The middle leg of a three-leg transformer core carries the second phase's coil, and meets both yokes in a T.

- Datum: the leg's centre. The yokes' inner edges lie 175 mm above and below.
- Each yoke is 132 mm thick and has a 90 degree notch, 70 mm wide at its inner edge and 35 mm deep.
- The yokes are stacked in 12 packets of 11 mm. From packet to packet the notch's apex lies 5 mm to one side of the datum, then 5 mm to the other. Within a packet, the upper and lower apexes lie on opposite sides.
- Flux: 3.75 V a turn at 60 Hz, at low loss.
- The coil's eye measures 78 x 140 mm, and must also hold an insulating tube and wedges.
- The finished core is clamped at the yokes, varnished and buried in resin.
- Quantity: 300 a year.

This leg needs the section that keeps the flux at 1.6 T: 70 x 132 mm, or 88 cm² with 95% iron. Grain-oriented steel, 0.23 mm thick, is sheared into strips with the grain upright, since that is the way the flux runs.

At each end the strip comes to a 90 degree point that fills the yoke's notch. Its two 45 degree flanks let flux turn off to either side. The strip is 420 mm long from point to point.

The joints have to lap, or the flux would cross a gap through the whole stack. I don't cut two shapes for that. Each strip's points lie 5 mm off its middle, one to the left and one to the right. Turning over every second packet moves each point 10 mm across, so the packet bridges the joints beside it. One cutting set-up thus serves all twelve packets.

The cut edges are painted against rust, except at the joints.

The part in build123d (millimetres):

```python
"""Centre leg; y points up, and the origin is the leg's centre. The strip's points lie off its middle, and every other packet is turned over."""

from build123d import *

LEG_W = 70
STACK = 132
WINDOW_H = 350
JOINT_LAP, PACKETS = 10, 12


def lamination_stack(outline):
    """Sheared strips with mitred ends, stacked along z. The points shift to and fro from packet to packet, so that each packet bridges the joints of its neighbours."""
    with BuildPart() as stack:
        for k in range(PACKETS):
            with BuildSketch(Plane.XY.offset(STACK * (k / PACKETS - 0.5))):
                Polygon(*outline((-1) ** k * JOINT_LAP / 2), align=None)
            extrude(amount=STACK / PACKETS)
    return stack.part


half, shoulder = LEG_W / 2, WINDOW_H / 2

def strip(shift):
    point = [(-half, shift - shoulder), (shift, -shoulder - half), (half, -shift - shoulder)]
    return point + [(-x, -y) for x, y in point]

result = lamination_stack(strip)
```
